- Guides and holds a drone's battery on its plastic tank. Datum: on the centre line of the tank's channel floor, 163 mm behind its front wall; y rearward, z up.
- Channel: 208 mm wide, front wall at y = -163, open at the rear. A plate hangs at z = 130.
- Tank threads: M5 at x = ±68, y = -115 and 80; each may stray by 1.7 mm.
- Pack: 173 wide, 116 high, 237 mm long, 6.1 kg, slid in from the rear by hand. Its front stops at y = -146 against two 3 mm rubber bumpers at x = ±50, z = 17.5.
- It rides on two runners, 15 mm wide and 7 mm high, over the threads; the M5 screws clamp on these.
- Bought latches, one a side at y = 82, z = 90, have 8.3 mm shanks for a 1.5 mm wall. Flared over inside it, these stand 0.7 mm proud.
- Wet; 600 a year.

A channel with a stop at one end is a natural sheet part. 5052-H32 bends without cracking at a 1.5 mm radius, and at 1.5 mm thick it suits the latches.

The walls are 176 mm apart, so the pack has 1.5 mm a side, and 0.8 mm at the latches' flared shanks. They rise 102 mm to carry the latches. Their rear ends flare by 20 degrees over 38 mm, to steer in a pack that is pushed in blind, and stay inside the channel. Their front ends turn outward, which stiffens the tall free edges. A 24 mm stop, bent up at the front, backs the bumpers.

The screw holes are 8.5 mm, which gives the M5 screws 1.75 mm each way for the tank's stray threads. The runners cover these holes and spread the clamping.

Eighteen slots in the floor and two windows in each wall take out mass. The tray is too limp to tumble, so its edges are deburred by hand before anodising.

The part in CadQuery (millimetres):

```python
"""Battery tray. A channel with a stop at its front; the walls' front ends turn outward, and their rear ends flare."""

import cadquery as cq

CLEAR = {3: 3.4, 4: 4.5, 5: 5.5}
TRAY_T, TRAY_BEND, TRAY_HALF, TRAY_H, TRAY_WING, TRAY_STOP = 1.5, 1.5, 88, 102, 101, 24
TRAY_Y, TRAY_STOP_HALF = (-147, 100), 70
FLARE, FLARE_L, FLARE_TOP = 20, 38, 44  # the walls' rear ends steer the pack in
RUNNER_X = 68
RUNNER_SCREWS = (-115, 80)
TRAY_FLOAT = 3  # wide holes in the tray and slots in the runners take up the tank's shrinkage
TRAY_HOLE = CLEAR[5] + TRAY_FLOAT
TRAY_SCREWS = [(x, y) for x in (-RUNNER_X, RUNNER_X) for y in RUNNER_SCREWS]
TRAY_SLOTS, TRAY_SLOT = [(x, y) for x in (-30, 30) for y in range(-110, 80, 22)], (44, 9)
TRAY_WINDOWS, TRAY_WINDOW = (-72, 12), (72, 56)
LATCH_Y = 82
LATCH_Z = 90
LATCH_HOLE = 8.3


def spot(place, x=0, y=0):
    """A point of that frame, in the tray's."""
    return (place * cq.Location((x, y, 0))).toTuple()[0][:2]


def bent_edge(start, thickness, radius, height, workplane):
    """Section of a square upward bend that begins at u = start."""
    outer = start + radius + thickness
    return (
        workplane.moveTo(start - 1, 0)
        .lineTo(start, 0)
        .tangentArcPoint((outer, radius + thickness), relative=False)
        .lineTo(outer, height)
        .lineTo(outer - thickness, height)
        .lineTo(outer - thickness, thickness + radius)
        .tangentArcPoint((start, thickness), relative=False)
        .lineTo(start - 1, thickness)
        .close()
    )


TRAY_FLAT_HALF = TRAY_HALF - TRAY_BEND
WING_Z = 12

outer = TRAY_BEND + TRAY_T
length = TRAY_Y[1] - TRAY_Y[0]
floor = cq.Workplane("XY", origin=(-TRAY_FLAT_HALF, TRAY_Y[0], 0)).box(
    2 * TRAY_FLAT_HALF, length, TRAY_T, centered=False
)

wall = bent_edge(
    TRAY_FLAT_HALF, TRAY_T, TRAY_BEND, TRAY_H, cq.Workplane("XZ", origin=(0, TRAY_Y[1], 0))
).extrude(length)

front = TRAY_Y[0] - outer
wing = (
    cq.Workplane("XY", origin=(0, 0, WING_Z))
    .moveTo(TRAY_HALF, TRAY_Y[0] + 1)
    .lineTo(TRAY_HALF, TRAY_Y[0])
    .tangentArcPoint((TRAY_HALF + outer, front), relative=False)
    .lineTo(TRAY_WING, front)
    .lineTo(TRAY_WING, front + TRAY_T)
    .lineTo(TRAY_HALF + outer, front + TRAY_T)
    .tangentArcPoint((TRAY_HALF + TRAY_T, TRAY_Y[0]), relative=False)
    .lineTo(TRAY_HALF + TRAY_T, TRAY_Y[0] + 1)
    .close()
    .extrude(TRAY_H - WING_Z)
)

bend = cq.Location((TRAY_HALF + outer, TRAY_Y[1], 0), (0, 0, 1), -FLARE)
flare = (
    cq.Workplane("XY", origin=(0, 0, WING_Z))
    .moveTo(TRAY_HALF, TRAY_Y[1] - 1)
    .lineTo(TRAY_HALF, TRAY_Y[1])
    .tangentArcPoint(spot(bend, -outer), relative=False)
    .lineTo(*spot(bend, -outer, FLARE_L))
    .lineTo(*spot(bend, -TRAY_BEND, FLARE_L))
    .lineTo(*spot(bend, -TRAY_BEND))
    .tangentArcPoint((TRAY_HALF + TRAY_T, TRAY_Y[1]), relative=False)
    .lineTo(TRAY_HALF + TRAY_T, TRAY_Y[1] - 1)
    .close()
    .extrude(FLARE_TOP - WING_Z)
)

wall_face = cq.Workplane("YZ", origin=(TRAY_HALF, 0, 0))
windows = wall_face.placeSketch(
    cq.Sketch()
    .push([(y, TRAY_H / 2) for y in TRAY_WINDOWS])
    .rect(*TRAY_WINDOW)
    .reset()
    .vertices()
    .fillet(10)
    .reset()
).extrude(TRAY_T)
latch_hole = wall_face.pushPoints([(LATCH_Y, LATCH_Z)]).circle(LATCH_HOLE / 2).extrude(TRAY_T)
wall = wall.union(wing).union(flare).cut(windows).cut(latch_hole)

stop = bent_edge(
    -TRAY_Y[0], TRAY_T, TRAY_BEND, TRAY_STOP, cq.Workplane(cq.Plane((0, 0, 0), (0, -1, 0), (-1, 0, 0)))
).extrude(TRAY_STOP_HALF, both=True)

slots = cq.Workplane("XY").pushPoints(TRAY_SLOTS).slot2D(*TRAY_SLOT).extrude(TRAY_T)
screw_holes = cq.Workplane("XY").pushPoints(TRAY_SCREWS).circle(TRAY_HOLE / 2).extrude(TRAY_T)

result = floor.union(wall).union(wall.mirror("YZ")).union(stop).cut(slots).cut(screw_holes)
```
